A 110 g camera has to hang under a 45 mm square boom, its edges rounded to 4 mm, over a food belt, and be aimed by 10° each way along the boom, then stay put through daily hosing. With the boom's middle as zero, its side has two M4 threads 38 mm apart at mid-height; the camera, 33 mm square and 53 mm long, starts 26.5 mm below zero and has two M3 threads in its side, at 33.5 and 64.5 mm below, in the same plane as the boom's side. We build 120 a year.

Boom side and camera side share one plane, so a single flat plate can join them. I laser-cut it from 3 mm stainless 304 and fold it once. It needs no tool, and no paint over the food.

The upper M3 screw is the pivot, in a 3.2 mm hole. The lower one clamps in an arc slot of 31 mm radius, whose ends stop the camera at 10° each way. The camera weighs only 1.1 N, but a strong hose jet, 100 l/min from a 12.5 mm nozzle, pushes with 23 N. At the camera's lower end, 46 mm from the pivot, that is 1.0 N m. Tightened with 1 N m, the lower screw clamps with about 1.6 kN; at a friction of 0.1 it alone holds 160 N at 31 mm, or 5 N m, so two clamped screws hold the aim.

The plate is 33 mm wide, like the camera. At the boom it widens to 56 mm, since the M4 screws sit 19 mm from the middle and would miss a 33 mm strip. The folded lip lies on top of the boom, which squares the bracket and carries it while the screws go in.

The model, in OpenSCAD:

```openscad
// Camera bracket.

$fn = 96;

BOOM = 45;
BRACKET_SCREWS = [-19, 19];
CAMERA_TILT = 10;
CAMERA_W = 33;
CAMERA_H = 57;
CLEAR_3 = 3.4;
CLEAR_4 = 4.5;

BRACKET_T = 3;
BRACKET_R = 4;
BRACKET_LIP = 30;
BRACKET_CHEEK = [56, 24];
CAMERA_SCREWS = [-BOOM / 2 - 11, -BOOM / 2 - 42];  // the camera's pivot, and the screw that clamps it in an arc slot

eps = 0.1;

function arc(centre, r, start, end, steps = 24) =
    [for (i = [0:steps]) let (a = start + (end - start) * i / steps) centre + r * [cos(a), sin(a)]];

module rounded(size, r) {
    offset(r = r) square(size - 2 * [r, r], center = true);
}

module arc_slot(radius, width, start, end, steps = 16) {
    for (i = [0:steps - 1])
        hull()
            for (k = [i, i + 1])
                rotate(start + (end - start) * k / steps)
                    translate([radius, 0]) circle(d = width);
}

module bracket_outline(top) {
    w = CAMERA_W / 2;
    low = -BOOM / 2 - CAMERA_H;
    r = 2;
    hull() {
        for (x = [-w + r, w - r])
            translate([x, low + r]) circle(r);
        translate([-w, low + r]) square([CAMERA_W, top - low - r]);
    }
    rounded(BRACKET_CHEEK, 3);
}

module bracket_holes() {
    pivot = CAMERA_SCREWS[0];
    clamp = CAMERA_SCREWS[1];
    half = CAMERA_TILT - (CLEAR_3 - 3) / 2 / (pivot - clamp) * 180 / PI;
    for (x = BRACKET_SCREWS)
        translate([x, 0]) circle(d = CLEAR_4);
    translate([0, pivot]) {
        circle(d = 3.2);
        arc_slot(pivot - clamp, CLEAR_3, 270 - half, 270 + half);
    }
}

// The bend and the lip, seen from the side: x is the height, y runs along the bracket.
module folded() {
    top = BOOM / 2 + BRACKET_T;
    foot = BOOM / 2 - BRACKET_R - 1;
    centre = [-BRACKET_R, BOOM / 2 - BRACKET_R];
    polygon(concat(
        [[0, foot], [BRACKET_T, foot]],
        arc(centre, BRACKET_R + BRACKET_T, 0, 90),
        [[-BRACKET_LIP, top], [-BRACKET_LIP, top - BRACKET_T]],
        arc(centre, BRACKET_R, 90, 0)
    ));
}

union() {
    difference() {
        linear_extrude(BRACKET_T) bracket_outline(BOOM / 2 - BRACKET_R);
        translate([0, 0, -eps]) linear_extrude(BRACKET_T + 2 * eps) bracket_holes();
    }
    translate([CAMERA_W / 2, 0, 0]) rotate([0, -90, 0]) linear_extrude(CAMERA_W) folded();
}
```
